Our patrol robot has a flashing beacon on its flat rear deck, and it needs a foot that lifts the beacon's underside 50 mm above the deck.

The beacon weighs 0.32 kg. Its base is 100 mm across, with three M4 threads, 12 mm deep, on a 70 mm circle. The deck is 2 mm aluminium sheet with three matching clearance holes and a 9 mm hole with a grommet in the centre. M4 × 60 screws come up from under the deck, and their heads bear on it. A 3 mm lead rises through the centre into the beacon.

Bumps of 3 g bring about 9 N. Sun, rain and frost reach the foot, and everyone sees it beside a white painted shell. There are 60 robots a year.

Sixty visible, hollow, lightly loaded pieces don't justify a mould, so the foot is printed in PA12 powder, then filled and painted white.

It is a hollow cone, 108 mm across at the deck and 100 mm at the top, where it meets the beacon's edge. Wall and top are 3 mm thick. The underside is open, so loose powder falls out and the lead is easy to thread. A 12 mm hole in the top passes the lead.

The shell doesn't carry the screws' clamping. Three 12 mm columns with 4.5 mm bores do, over the full 50 mm from deck to beacon. Each has a section of 97 mm², so 1 kN of clamping gives about 10 MPa, which the nylon stands. Of the 60 mm screw, 2 mm lies in the deck and 50 mm in the foot, which leaves 8 mm in the beacon's thread.

The part in CadQuery (millimetres):

```python
"""Beacon foot."""

import cadquery as cq

CLEAR = {1.6: 1.8, 2: 2.4, 3: 3.4, 4: 4.5, 5: 5.5, 6: 6.6, 8: 9}  # ISO 273 medium

BEACON_D = 104
BEACON_FOOT_H = 50
BEACON_PCD = 70

bolts = cq.Workplane("XY").polarArray(BEACON_PCD / 2, 90, 360, 3)
foot = (
    cq.Workplane("XZ")
    .polyline([(BEACON_D / 2 + 2, 0), (BEACON_D / 2 - 2, BEACON_FOOT_H), (6, BEACON_FOOT_H), (6, BEACON_FOOT_H - 3),
               (BEACON_D / 2 - 5, BEACON_FOOT_H - 3), (BEACON_D / 2 - 1, 0)])
    .close()
    .revolve(360, (0, 0, 0), (0, 1, 0))
    .union(bolts.circle(12 / 2).extrude(BEACON_FOOT_H))
    .cut(bolts.circle(CLEAR[4] / 2).extrude(BEACON_FOOT_H))
)

result = foot
```
